The upper arm of a robot is an aluminium tube, Ø110 with a 3 mm wall. Design the end piece that is joined to it for good and clamped to the shoulder joint. The tube will be cut to suit your length; on its end it has two opposite tongues, 11.9 wide and 3 long, which set the angle.

Measure from the joint's end face. That face has sixteen V pockets between Ø106 and Ø125, 22.5° apart, with flanks at 30° to the face: fifteen are 8 mm wide and 2 deep, one, in line with a tongue, is 14.6 wide. A split clamp pulls behind a Ø125 lip with a 30° flank, which meets a Ø119 neck 4.5 mm from the face. A Ø151 rubber band covers the clamp up to 6.5 mm.

A brake stop bends the arm with 810 N m. Wires pass inside. 6,000 a year.

The tube is aluminium and the joint permanent, so I weld it, and choose 6061-T6, which welds well. Welding softens the metal nearby. The tube's face therefore meets this piece 36.5 mm from the joint, 30 mm behind the rubber band, and the clamped neck keeps its hardness.

The piece is turned from thick tube, then notched and toothed before welding. Fifteen equal teeth, 1.7 high, carry the load; a wider one fits only the wide pocket.

Behind the band a 3 mm rim at Ø151 runs into a cone, which meets Ø110 over 19 mm with a 12 mm blend. A spigot of Ø103.7 goes 8 mm into the tube and centres it. Two 12 mm notches take the tongues.

The neck, Ø119 outside and Ø111 inside, sees 810,000 / 40,200 = 20 MPa. The weld sees 31 MPa on the tube's own section.

The model, in CadQuery:

```python
"""Shoulder cone."""

import math
import cadquery as cq

FLANK = math.tan(math.radians(30))  # of teeth and clamp
TEETH = 16
TOOTH_BASE, TOOTH_HEIGHT, WIDE_TOOTH = 8, 1.7, 5
RELIEF = 0.2  # between the teeth, so that only their flanks bear
NECK_WIDTH = 2
SEAM_R, SEAM_WIDTH, SEAM_LIP, SEAM_NECK, SEAM_BORE, SEAM_TEETH = 75.5, 13, 62.5, 59.5, 53, 55.5
UPPER_TUBE_D, UPPER_TUBE_WALL = 110, 3
TUBE_SPIGOT, WELD_PLAY, WELD_BACK = 8, 0.15, 30  # the weld lies so far behind the seam ring that the clamp's neck stays hard
TONGUE = 12
TONGUE_LENGTH = 3
RIM_BLEND = 2
RIM, CONE, BLEND = 3, 19, 12

start = SEAM_WIDTH / 2
length = start + WELD_BACK
notch = length - TONGUE_LENGTH - WELD_PLAY
waist = start + RIM + CONE
blends = [(UPPER_TUBE_D / 2, waist, BLEND), (SEAM_R, start + RIM, RIM_BLEND)]


def tube_end_profile():
    """From the mating face, z = 0, to the spigot that enters the tube."""
    spigot = UPPER_TUBE_D / 2 - UPPER_TUBE_WALL - WELD_PLAY
    bore, top, root = spigot - 3, length + TUBE_SPIGOT, start - NECK_WIDTH
    return [
        (SEAM_TEETH, RELIEF),
        (SEAM_LIP, RELIEF),
        (SEAM_LIP, root - (SEAM_LIP - SEAM_NECK) * FLANK),
        (SEAM_NECK, root),
        (SEAM_NECK, start),
        (SEAM_R, start),
        (SEAM_R, start + RIM),
        (UPPER_TUBE_D / 2, waist),
        (UPPER_TUBE_D / 2, length),
        (spigot, length),
        (spigot, top - 0.8),
        (spigot - 0.8, top),
        (bore + 0.5, top),
        (bore, top - 0.5),
        (bore, waist),
        (SEAM_TEETH, start + 3),
    ]


def tooth(extra=0):
    """A tooth across the ring, on the +x side."""
    inner = SEAM_BORE - 2
    half = (TOOTH_BASE + extra) / 2
    root, tip = half + RELIEF / FLANK, half - TOOTH_HEIGHT / FLANK
    return (
        cq.Workplane("YZ", origin=(inner, 0, 0))
        .polyline([(-root, RELIEF), (-tip, -TOOTH_HEIGHT), (tip, -TOOTH_HEIGHT), (root, RELIEF)])
        .close()
        .extrude(SEAM_LIP + 1 - inner)
    )


def tooth_ring():
    """The face teeth below z = 0; one is wider and clocks the seam."""
    ring = tooth(WIDE_TOOTH)
    for k in range(1, TEETH):
        ring = ring.union(tooth().rotate((0, 0, 0), (0, 0, 1), 360 * k / TEETH))
    band = (
        cq.Workplane("XY", origin=(0, 0, -TOOTH_HEIGHT - 1))
        .circle(SEAM_LIP)
        .circle(SEAM_TEETH)
        .extrude(TOOTH_HEIGHT + 2)
    )
    return ring.intersect(band)


end = cq.Workplane("XZ").polyline(tube_end_profile()).close().revolve(360, (0, 0, 0), (0, 1, 0))
for r, z, radius in blends:
    end = (
        end.edges("%CIRCLE")
        .filter(lambda c: abs(c.radius() - r) < 0.01 and abs(c.Center().z - z) < 0.01)
        .fillet(radius)
    )

end = end.cut(
    cq.Workplane("XY", origin=(0, 0, notch)).box(2 * SEAM_R, TONGUE, length, centered=(True, True, False))
)

result = end.union(tooth_ring())
```
